The sleeve is the firm stop on which a rotary drive's aluminium lever lands, with up to 320 N along its axis. It screws through a holder with 13 mm of M10x1 thread, starts 0.9 mm in front of it, and is locked by a 3 mm nut behind. A 6 mm hexagon key (ISO 2936) at the tail trims it by 3.2 mm. Inside sits an elastic buffer with a 6.45 mm collar, reaching 20 mm in from the nose and standing 4 mm out; it must be able to go back by those 4 mm. An M6x10 set screw backs it, fitted from the nose and adjusted from the tail. Above 46 mm in length, the tails of two sleeves would meet at the widest swing. Each drive has two, which makes 8,000 a year.

Everything lies on one axis, so the sleeve is turned and threaded from bar. Stainless 303 cuts freely and needs no plating on the fine thread.

The length is the sum of what must fit inside. A 6.2 mm bore, 24 mm deep, grips the buffer's collar and lets it go back by its full 4 mm. Then come 8 mm of M6 thread for the set screw, and 8 mm for the key's socket. That makes 40 mm, under the 46 mm limit.

The socket is 6.05 mm across flats, and a drilled hole of 6.1 mm runs through it. A small key therefore reaches the set screw without taking the sleeve out. About 0.9 mm of wall remains between the socket's corners and the thread's root, enough for trimming by hand.

The nose is a ring from 6.4 to 8.8 mm. Over the bore, 320 N stresses the threaded wall with about 11 MPa.

CAD program (CadQuery, mm):

```python
"""Stop sleeve."""

from math import cos, radians, tan
import cadquery as cq

DRILL_POINT = 140
SOCKET_PLAY = 0.05  # a hexagon socket over its key, as in ISO 4762
SLEEVE_M = 10
SLEEVE_L = 40
SLEEVE_EDGE = 0.6
SLEEVE_AF, SLEEVE_SOCKET_H, SLEEVE_DRILL, SLEEVE_DRILLED, SLEEVE_SOCKET_SINK = 6 + SOCKET_PLAY, 6, 6.1, 8, 7.4  # for an ISO 2936 key
SLEEVE_BORE = 6.2
SLEEVE_BORE_H = 24
NOSE_SINK = 6.4
ADJUSTER_M = 6


def point_length(d, angle=DRILL_POINT):
    return d / 2 / tan(radians(angle / 2))


def hole_tool(*steps, sink=0, pointed=True):
    """The room of a stepped hole below z = 0. steps: (diameter, depth) from the mouth down; sink: diameter of its 90 degree chamfer."""
    mouth = steps[0][0]
    outline = [(0, 0), (max(sink, mouth) / 2, 0)] + ([(mouth / 2, (mouth - sink) / 2)] if sink else [])
    for (d, depth), (next_d, _) in zip(steps, [*steps[1:], (0, 0)]):
        drop = point_length(d - next_d) if pointed and (d, depth) == steps[-1] else 0
        outline += [(d / 2, -depth), (next_d / 2, -depth - drop)]
    return cq.Workplane("XZ").polyline(outline).close().revolve(360, (0, 0, 0), (0, 1, 0))


bore = hole_tool((SLEEVE_BORE, SLEEVE_BORE_H), sink=NOSE_SINK)
socket_hole = hole_tool((SLEEVE_DRILL, SLEEVE_DRILLED), sink=SLEEVE_SOCKET_SINK)
socket = (
    cq.Workplane("XY", origin=(0, 0, SLEEVE_L))
    .polygon(6, SLEEVE_AF / cos(radians(30)))
    .extrude(-SLEEVE_SOCKET_H)
)
sleeve = (
    cq.Workplane("XY")
    .circle(SLEEVE_M / 2)
    .extrude(SLEEVE_L)
    .edges("%CIRCLE")
    .chamfer(SLEEVE_EDGE)
    .faces(">Z")
    .workplane()
    .hole(ADJUSTER_M)
    .cut(bore.rotate((0, 0, 0), (1, 0, 0), 180))
    .cut(socket_hole.translate((0, 0, SLEEVE_L)))
    .cut(socket)
)

result = sleeve
```
